Under each rear corner of a cleaning robot a swivel caster is bolted to the base plate, and a strut is needed that leads its load, up to 300 N upward, to the side frame. From the floor midway between the drive wheels (x outward, y forward, z up), the base plate's top lies at z 114.5 with M5 fixing points at x 148 and x 190, both at y -226, the outer one shared with the caster's bolt; the side frame offers an upright flange from x 160 to 180, whose rear face is at y -127, with a 5.5 mm hole at x 169, z 280. The robot works indoors on dry floors and rolls over 10 mm sills; 4,000 struts a year serve both sides.

The two fixing points below are 42 mm apart and the flange above is only 20 mm wide, so the strut tapers from 58 mm at its foot to 18 mm at its head. Both ends are centred on x 169, which makes the piece symmetrical and fit for either side.

It is cut by laser from 2.5 mm steel, cranked at foot and head, and zinc plated. The foot holes end only about 5 mm from the bend, so the holes are drilled after bending to stay round.

The narrow head decides the thickness. The strut carries 300 × 191/164 = 349 N, and the upper bend stands 7.7 mm off the line between the screws: 2,690 N mm on 18 × 2.5²/6 = 18.8 mm³, or 143 MPa. Direct compression adds 349/45 = 8 MPa, which makes 151 against a yield of 235. The wide foot sees about 50 MPa.

CAD program (OpenSCAD, mm):

```openscad
// Tail stay.

$fn = 96;

SIDES = [-1, 1];
CLEAR_5 = 5.5;  // clearance hole, ISO 273 medium
PLATE = 2.5;
BASE_Z = 112;
BASE_TOP = BASE_Z + PLATE;
FRAME_Y = 127;
STAY_X = 169;  // x of the strut's middle
STAY_W = 18;   // its width at the head
STAY_Z = 280;  // height of the screw in the strut's head
TAIL_FOOT_W = 58;     // width of the foot
TAIL_HEEL_Y = -216;   // the y at which it bends upward

CASTER_X = 140;
CASTER_Y = -210;
CASTER_BRACKET_SCREWS = [50, 16];  // from the bracket's middle, along x and y

// each tail stay shares this bolt with its caster's bracket
TAIL_BOLT_X = CASTER_X + CASTER_BRACKET_SCREWS[0];
TAIL_BOLT_Y = CASTER_Y - CASTER_BRACKET_SCREWS[1];

half = TAIL_FOOT_W / 2;
bend = 1.5 * PLATE;  // bend radius of the sheet's middle line

// Bends of the middle line, as [y, z]
heel = [TAIL_HEEL_Y, BASE_TOP + PLATE / 2];
knee = [-FRAME_Y - PLATE / 2, STAY_Z - 15];
length = norm(knee - heel);
slant = atan2(knee[1] - heel[1], knee[0] - heel[0]);

function arc(centre, r, from, to, steps = 24) =
    [for (k = [0:steps])
        let (a = from + (to - from) * k / steps)
        centre + r * [cos(a), sin(a)]];

// One face of the bent sheet, from foot to head, with bends of radius r
function sheet_side(r) = concat(
    [[TAIL_BOLT_Y - 8, heel[1] + bend - r]],
    arc(heel + bend * [-tan(slant / 2), 1], r, -90, slant - 90),
    arc(knee + bend * [-1, tan((90 - slant) / 2)], r, slant - 90, 0),
    [[knee[0] - bend + r, STAY_Z + 9]]
);

// The section of the bent sheet, in y and z
module section() {
    inner = sheet_side(bend - PLATE / 2);
    outer = sheet_side(bend + PLATE / 2);
    polygon(concat(outer, [for (k = [len(inner) - 1:-1:0]) inner[k]]));
}

// The strut's outline, seen square to its slant
module outline() {
    polygon([
        [half, -40], [half, 15],
        [STAY_W / 2, length - 15], [STAY_W / 2, length + 40],
        [-STAY_W / 2, length + 40], [-STAY_W / 2, length - 15],
        [-half, 15], [-half, -40]
    ]);
}

// A strut from a rear caster up to the side frame; it widens toward its foot.
// x = 0 is its middle, which stands at x 169 in the robot; y and z are the robot's own.
module tail_stay() {
    difference() {
        intersection() {
            rotate([90, 0, 90])
                linear_extrude(TAIL_FOOT_W + 2, center = true)
                    section();
            translate([0, heel[0], heel[1]])
                rotate([slant, 0, 0])
                    linear_extrude(80, center = true)
                        outline();
        }
        for (side = SIDES)
            translate([side * (TAIL_BOLT_X - STAY_X), TAIL_BOLT_Y, BASE_TOP])
                cylinder(d = CLEAR_5, h = 8, center = true);
        translate([0, -FRAME_Y, STAY_Z])
            rotate([90, 0, 0])
                cylinder(d = CLEAR_5, h = 8, center = true);
    }
}

tail_stay();
```
